A round plate in a robot joint carries the motor's drive board, takes its heat, and holds the brake. Polar positions are from the shaft's axis.

- It rests on five posts at radius 52.5: M3 threads at 55, 180 and 300°, 3 mm pins at 90 and 330°, which also place the board above.
- The housing's bore is 141.8 mm. An encoder ring 55 mm across turns in the middle.
- The board lies 0.4 mm above, held by M3 screws at radius 63: 45, 122, 184, 258 and 318°. Plug pins stick out below it at radius 40, ±22°, and radius 50, 112° and 272°.
- Six M3 standoffs for the cap: radius 63, every 60° from 30°.
- Brake guide with M10 stud: radius 39, 242°; 108 N sideways, 9.5 mm below the plate.
- Motor wires pass at 75° near the wall; a 9 × 2 mm tongue at 0°, radius 50, with the bus, a 4.2 mm bundle of supply and data wires, along its outer face.
- 8,000 a year.

Heat and threads ask for aluminium, and the outline is flat, so this is a laser-cut disc of 4 mm 6061-T6, then drilled, counterbored, reamed and tapped, with the pin slot milled. The brake's 108 N makes about 1 N m at the plate, which 4 mm bears easily while giving the M3 threads more than a diameter.

It is 138 mm across, 1.9 mm clear of the housing all round. The 56.6 mm bore clears the encoder ring by 0.8 mm. The board lies too close for screw heads, so the three fixing screws sit in counterbores 2 mm deep, with 2 mm left under them.

One pin fits a 3.02 mm hole, the other a slot of that width that points at the hole, so their distance needn't be exact. Windows free the plug pins from the metal. Two slots open to the rim, 10 and 12 mm wide, let motor wires, and tongue with bus, pass. The brake's stud goes through a 10.2 mm hole.

The part in CadQuery (millimetres):

```python
"""Shoulder heat plate."""

import math
import cadquery as cq

CLEAR = {3: 3.4, 4: 4.5, 5: 5.5, 6: 6.6, 8: 8.5}
HEAT_PLATE = 4
DECK_COUNTERBORE, DECK_GRIP, DECK_ROOM = 6.5, 2, 1.6  # the heat plate's screws lie under the board; its bore clears the motor's ring
DOWEL_SLOT = 1
PLATE_DOWEL_HOLE = 3.02
PORT_NOTCH = 12
LEAD_NOTCH = 10
PIN_WINDOWS = {"Nano-Fit 2x3": (5, 7), "MR30 3": (8, 5), "PH 2": (2, 5)}  # first pin to last, and width
GUIDE_THREAD = 10

cap_r, cap_angles = 63, (30, 90, 150, 210, 270, 330)
gear_d, motor_d, motor_code_d = 142, 94, 55
brake = (39, 242)
posts, dowels, leads = (55, 180, 300), (90, 330), 75
board_screws = [(63, a) for a in (45, 122, 184, 258, 318)]
plugs = {"axle": (40, -22), "port": (40, 22), "motor": (50, 112), "brake": (50, 272)}
sockets = {"axle": "Nano-Fit 2x3", "port": "Nano-Fit 2x3", "motor": "MR30 3", "brake": "PH 2"}

deck_r, post_r = gear_d / 2 - 2, motor_d / 2 + 5.5
guard_r = motor_d / 2 + 1


def polar(r, angle):
    return (r * math.cos(math.radians(angle)), r * math.sin(math.radians(angle)))


def notch(body, r, angle, width, length=50):
    """A slot with a round end at r, open to the rim."""
    return body.pushPoints([polar(r + length / 2, angle)]).slot2D(length + width, width, angle).cutThruAll()


# Disc with ways for the motor leads and the bus, and windows for the pins of the board's sockets
plate = (
    cq.Workplane("XY")
    .circle(deck_r)
    .circle((motor_code_d + DECK_ROOM) / 2)
    .extrude(HEAT_PLATE)
    .faces(">Z")
    .workplane(origin=(0, 0, HEAT_PLATE))
)
plate = notch(plate, motor_d / 2 + 7, leads, LEAD_NOTCH)
plate = notch(plate, guard_r + 3, 0, PORT_NOTCH)
for name, (r, a) in plugs.items():
    span, width = PIN_WINDOWS[sockets[name]]
    plate = plate.pushPoints([polar(r, a)]).slot2D(span + width, width, a + 90).cutThruAll()

dowel_slot_angle = sum(dowels) / 2 + 90  # the slot points at the hole

result = (
    plate
    .pushPoints([polar(post_r, a) for a in posts])
    .cboreHole(CLEAR[3], DECK_COUNTERBORE, HEAT_PLATE - DECK_GRIP)
    .pushPoints([polar(post_r, dowels[0])])
    .hole(PLATE_DOWEL_HOLE)
    .pushPoints([polar(post_r, dowels[1])])
    .slot2D(DOWEL_SLOT + PLATE_DOWEL_HOLE, PLATE_DOWEL_HOLE, dowel_slot_angle)
    .cutThruAll()
    .pushPoints([polar(cap_r, a) for a in cap_angles])
    .hole(3)
    .pushPoints([polar(r, a) for r, a in board_screws])
    .hole(3)
    .pushPoints([polar(*brake)])
    .hole(GUIDE_THREAD + 0.2)
)
```
